A survey boat is towed by a line tied round a pin in its nose. Please design the pin; we need 150 a year.

Measure forward from the flat nylon pad on the stem, where the pin's aft end bears. The gap for the line runs from 4 to 26 mm. Beyond it, a bar closes the grip; it is foam round a nylon core, which runs from 30 to 43 mm. A 14.3 mm hole runs forward from the pad through that bar to the nose's front face at 48 mm.

An M8 x 80 cap screw, with a head 13 mm across and 8 mm high, clamps everything along the same axis. Its threaded insert lies behind the pad, from -43 to -30 mm, and should be used over its full length. The head must not stick out of the nose.

The line can snatch at 600 N in any direction. The pin lives in salt water and is handled with wet rope.

The screw has to pass through the pin, so a tube is the natural form. I saw it from 316 tube, which stands salt water, then tumble it so that no burr cuts the rope, and passivate it.

An outside diameter of 14 mm slides into the 14.3 mm hole. A 2.5 mm wall leaves a 9 mm bore, which clears the M8 screw and still gives its 13 mm head a ring to sit on.

The screw sets the length. Its tip should reach -43 mm, so its head must seat at 80 - 43 = 37 mm. The pin is 37 mm long, and the head ends at 45 mm, inside the nose.

For strength I take the snatch crosswise. The pin only butts on the pad, and nylon can't bear the clamping that would build it in there, so the bar must hold its far end. With the line at 26 mm, that asks up to 600 x 26 / 30 = 520 N of the bar, where its nylon begins. The pin itself is a beam held at both ends. With the line halfway along its 37 mm, it carries 600 x 37 / 4 = 5.6 N m on a section modulus of 223 mm³, or 25 MPa, well under the 205 MPa yield.

The part in OpenSCAD (millimetres):

```openscad
// Tow pin. Crosses the grip; the tow line is tied round it, and a bolt runs through it into the stem block.

$fn = 96;

TOW_HOLE = 14;
TOW_WALL = 2.5;
TOW_LENGTH = 37;

eps = 0.01;

// A washer, a bush or a bearing's ring.
module sleeve(inside, outside, high) {
    difference() {
        cylinder(d = outside, h = high);
        translate([0, 0, -eps])
            cylinder(d = inside, h = high + 2 * eps);
    }
}

sleeve(TOW_HOLE - 2 * TOW_WALL, TOW_HOLE, TOW_LENGTH);
```
